- Holds one encoder reader above another in a robot joint.
- Datum: joint axis, x outward through the readers; z = 0 on top of the lower reader.
- The upper reader's underside must lie at z = 12, level with its magnetic ring.
- Readers: 16 mm wide along y, reaching out to x = 28.5. Two M2 × 20 screws at x = 25.5, y = ±5.5 pass through both readers and this piece.
- A toothed disc, 41 mm across, spins at z = 5 to 6.5. A spinning ring below the upper reader ends at z = 11.3.
- A board post, 5.5 mm across flats, stands at x = 25, y = 14.5.
- Vibration; no outside load.
- 12,000 a year.

The height matters most: 12 mm puts the upper reader level with its ring and 0.7 mm above the spinning ring below it. Two loose sleeves could differ in length and tilt the reader, and they are awkward to hold while the screws go in. One block with both holes avoids that.

It is 16 mm wide like the readers, so it supports them over their whole width and stays 3 mm clear of the board post. Radially it is 6 mm, from x = 22.5 to 28.5. That leaves 2 mm to the toothed disc and 1.8 mm of wall beside the 2.4 mm holes.

Aluminium 6061-T6 flat bar is sawn, faced to height and drilled. A plastic block could creep under the screws and let the reader sink.

The part in CadQuery (millimetres):

```python
"""Reader spacer."""

import cadquery as cq

CLEARANCE = {2: 2.4, 2.5: 2.9, 3: 3.4, 4: 4.5, 5: 5.5, 6: 6.6, 8: 9}
OUTPUT_RING_Z = 14.5
READER_W, READER_T = 16, 2.5
SPACER_R, SPACER_L, SPACER_H = 25.5, 6, OUTPUT_RING_Z - READER_T  # the upper reader clears the turning preload ring by as much as its own ring does
READER_SCREWS = [(SPACER_R, -5.5), (SPACER_R, 5.5)]

result = (
    cq.Workplane("XY")
    .center(SPACER_R, 0)
    .rect(SPACER_L, READER_W)
    .extrude(SPACER_H)
    .faces(">Z")
    .workplane(origin=(0, 0, SPACER_H))
    .pushPoints(READER_SCREWS)
    .hole(CLEARANCE[2])
)
```
